On an analyzer's deck, this part carries one gas strut of the hood, a plastic side cheek and one end of the rear wall. Datum: deck surface at the front fixing; x outward, y rearward, z up.

- The deck has M4 threads at x 0, y 0, 105 and 220.
- The cheek's inner face is at x −9; its 3.5 mm screws enter from inside at (y, z) = (−30, 11), (149, 12) and (149, 57).
- The rear wall's front face passes y 301.6 at z 0 and leans forward 12°. M4 screws come through it at x −23, z 9, 31, 64 and 90.
- The strut pivots on an M6 shoulder screw at y 268, z 81. Its centreline is at x −24, and it pushes with up to 98 N, mostly rearward.
- The shut hood's edge passes (−30, 32), (35, 57), (105, 72) and (246, 74).
- 500 a year.

All the interfaces lie near one upright plane, so one bent plate joins them: 2 mm steel, laser cut, bent and coated. It stands against the cheek's inner face and follows the hood's edge a few millimetres below it.

Three feet, 26 wide, fold outward onto the deck, where the cheek hides their screws. The rear edge folds inward to a flange that leans 12° with the wall and takes four clinch nuts. The flange also stiffens the narrow horn that carries the strut; the top nut sits 9 mm above the pivot. The flange runs 7 mm past the centres of the top and bottom nuts, about what an M4 clinch nut needs: with 6 mm the edge would bulge.

The strut pushes about 14 mm beside the plate's middle and twists it: 98 × 14 = 1,370 N mm. Beside the 6.6 mm pivot hole 18 mm of width remain. If that strip took the whole twist, it would see 1,370 / (18 × 2² / 3) = 57 MPa of shear. S355 bears three times that; soft panel steel would leave little margin.

The model, in CadQuery:

```python
"""Right cheek plate, in the analyzer's coordinates: the brief's datum lies at x 349, y -15, z 285."""

import math
import cadquery as cq

RIGHT = (1, 0, 0)
CLEAR = {3: 3.4, 4: 4.5, 6: 6.6}
CLINCH = {3: 4.2, 4: 5.4}
HALF_W = 360
REAR = 290
DECK = 285
BRACKET_T = 2
CHEEK_T = 20
CHEEK_X = HALF_W - CHEEK_T
CHEEK_ARC = [(-84, DECK), (-38, 314), (24, 338), (92, 353), (156, 358), (234, 355)]
CHEEK_TIP = (262, 400)
CHEEK_SCREWS = [(-45, 296), (134, 342), (134, 297)]
CHEEK_FOOT_X, CHEEK_FOOT_Y = 349, (-15, 90, 205)
WALL_LEAN = 12
WALL_T = 3
WALL_SCREW_X = 326
WALL_SCREW_S = (-118, -96, -62, -36)
HINGE = (266, 411)
LEAF_OFF = 3
STRUT_FOOT = (253, 366)
LEAN = math.radians(WALL_LEAN)
WALL_FRAME = cq.Plane(origin=(0, *HINGE), xDir=RIGHT, normal=(0, -math.sin(LEAN), math.cos(LEAN)))


def fair(points):
    """A smooth curve through the points."""
    return cq.Edge.makeSpline([cq.Vector(*p) for p in points])


def round_corner(curve, tip, r):
    """The curve, cut short, and the arc of radius r that leads from it into the line from its old end to the tip."""
    corner = curve.endPoint()
    way = (cq.Vector(*tip) - corner).normalized()
    left = cq.Vector(-way.y, way.x)
    low, high = 0.9, 1.0
    for _ in range(50):
        d = (low + high) / 2
        point, tangent = curve.positionAt(d), curve.tangentAt(d)
        centre = point + cq.Vector(-tangent.y, tangent.x) * r
        if (centre - corner).dot(left) > r:
            low = d
        else:
            high = d
    short = curve.trim(curve.paramAt(0), curve.paramAt(d))
    return short, cq.Edge.makeTangentArc(point, tangent, centre - left * r)


def wall_y(z):
    """The outer face of the leaning rear wall."""
    return HINGE[0] - LEAF_OFF / math.cos(LEAN) + (HINGE[1] - z) * math.tan(LEAN)


def cheek_outline(inset=0):
    """The side view of a cheek and its horn, which ends at the rear wall's outer face less inset."""
    y, z = CHEEK_TIP
    top = z - 2.5 * inset
    tip = (y - (z - top) * (y - CHEEK_ARC[-1][0]) / (z - CHEEK_ARC[-1][1]), top)
    arc, corner = round_corner(fair(CHEEK_ARC), tip, 6)
    return (
        cq.Sketch()
        .edge(arc)
        .edge(corner)
        .segment(tip)
        .segment((wall_y(top) - inset, top))
        .segment((wall_y(DECK) - inset, DECK))
        .close()
        .assemble()
    )


x, t = CHEEK_X - BRACKET_T, BRACKET_T
side_view = cq.Workplane("YZ", origin=(x, 0, 0))
plate = side_view.placeSketch(cheek_outline(WALL_T + 2 * t + 0.2)).extrude(t)
plate = plate.cut(
    cq.Workplane("XY").box(t, REAR + 100, 2 * t, centered=False).translate((x, -100, DECK))
)

for y in CHEEK_FOOT_Y:  # feet
    foot = (
        cq.Workplane("XZ", origin=(0, y + 13, 0))
        .moveTo(x, DECK + 10)
        .lineTo(x, DECK + 2 * t)
        .tangentArcPoint((x + 2 * t, DECK), relative=False)
        .lineTo(HALF_W - 4, DECK)
        .lineTo(HALF_W - 4, DECK + t)
        .lineTo(x + 2 * t, DECK + t)
        .tangentArcPoint((x + t, DECK + 2 * t), relative=False)
        .lineTo(x + t, DECK + 10)
        .close()
        .extrude(26)
    )
    plate = plate.union(foot)
plate = plate.cut(
    cq.Workplane("XY", origin=(0, 0, DECK))
    .pushPoints([(CHEEK_FOOT_X, y) for y in CHEEK_FOOT_Y])
    .circle(CLEAR[4] / 2)
    .extrude(t)
)

face = -LEAF_OFF - WALL_T
start, end = WALL_SCREW_S[0] - 7, WALL_SCREW_S[-1] + 7  # a clinch nut M4 needs 7 to the edge
# the leg beside the bend is short, so that its lower corner stays 1.4 above the deck
flange = (
    cq.Workplane(WALL_FRAME)
    .workplane(offset=start)
    .moveTo(CHEEK_X, face - 5)
    .lineTo(CHEEK_X, face - 2 * t)
    .tangentArcPoint((CHEEK_X - 2 * t, face), relative=False)
    .lineTo(WALL_SCREW_X - 7, face)
    .lineTo(WALL_SCREW_X - 7, face - t)
    .lineTo(CHEEK_X - 2 * t, face - t)
    .tangentArcPoint((CHEEK_X - t, face - 2 * t), relative=False)
    .lineTo(CHEEK_X - t, face - 5)
    .close()
    .extrude(end - start)
)
flange_face = cq.Plane(
    origin=WALL_FRAME.toWorldCoords((WALL_SCREW_X, face, 0)),
    xDir=RIGHT,
    normal=(0, -math.cos(LEAN), -math.sin(LEAN)),
)
plate = plate.union(flange).cut(
    cq.Workplane(flange_face)
    .pushPoints([(0, s) for s in WALL_SCREW_S])
    .circle(CLINCH[4] / 2)
    .extrude(t)
)

plate = plate.cut(
    cq.Workplane("YZ", origin=(x, 0, 0)).pushPoints(CHEEK_SCREWS).circle(3.9 / 2).extrude(t)
)
plate = plate.cut(
    cq.Workplane("YZ", origin=(x, 0, 0)).pushPoints([STRUT_FOOT]).circle(CLEAR[6] / 2).extrude(t)
)

result = plate
```
